- Front half of a two-part air piston. It holds a ring magnet that outside switches sense, and meets the front stop.
- Datum: its front face, which rests on the rod's shoulder, 19.3 mm across. The rod's 13.97 mm tail passes through, with an R0.4 corner at the shoulder.
- Magnet: brittle bonded ferrite, 48 outside, 40 inside, 3 thick. It must be captive but never clamped.
- Behind: the flat face of the piston's rear half, drawn up tight by the rod's staked tail. An O-ring round the tail lies in a recess in that face, 17 across at its mouth, which the spacer must close.
- Around: 50 mm bore, which it must not touch.
- Front stop: a flat ring, 38.6 to 43.4 across.
- Load: 2.9 kN at proof pressure, from the rear half to the shoulder or the stop; stop blows of 10 kN.
- At most 6 mm long. 20,000 a year.

The spacer must not disturb the magnet's field, which rules out plain steel. 6061-T6 is non-magnetic, light and strong enough for the stop. Every face is round, so it is turned from bar.

It is a flange with a spigot. The spigot is 39.7 across, 0.3 smaller than the magnet's hole, and reaches 3.2 behind the flange. The 3 mm magnet therefore floats by 0.2 while the clamping force runs through aluminium.

The flange is 49.4 across, 0.3 clear of the bore on each side, and 2 thick. The stop reaches at most 1.85 beyond the spigot, so its lever on the flange is short. A blow shears the flange with 10,000 N / (π x 39.7 x 2 mm²) = 40 MPa.

The 14 mm hole has a 0.5 chamfer in front, which clears the R0.4 corner on the rod and lets the faces meet.

CAD program (CadQuery, mm):

```python
"""Spacer. Front half of the piston, which carries the magnet; origin on the face at the rod's shoulder."""

import cadquery as cq

EDGE = 0.3  # broken edges
MOUTH_CHAMFER = 0.5  # front of the hole, clear of the rod's corner
LAND_D = 49.4  # clear of the bore: the wear ring carries the piston
FLANGE_L = 2
MAGNET_ID = 40
MAGNET_T = 3
MAGNET_PLAY, MAGNET_FLOAT = 0.3, 0.2  # the stake clamps spacer and piston metal to metal, not the magnet
MAGNET_SEAT_D = MAGNET_ID - MAGNET_PLAY
SPACER_L = FLANGE_L + MAGNET_T + MAGNET_FLOAT
TAIL_D = 14

spacer = (
    cq.Workplane("XY")
    .circle(LAND_D / 2)
    .extrude(-FLANGE_L)
    .edges("%CIRCLE")
    .chamfer(EDGE)
    .faces("<Z")
    .workplane()
    .circle(MAGNET_SEAT_D / 2)
    .extrude(SPACER_L - FLANGE_L)
    .faces("<Z")
    .edges()
    .chamfer(EDGE)
    .faces(">Z")
    .workplane()
    .hole(TAIL_D)
    .faces(">Z")
    .edges(cq.selectors.RadiusNthSelector(0))
    .chamfer(MOUTH_CHAMFER)
)

result = spacer
```
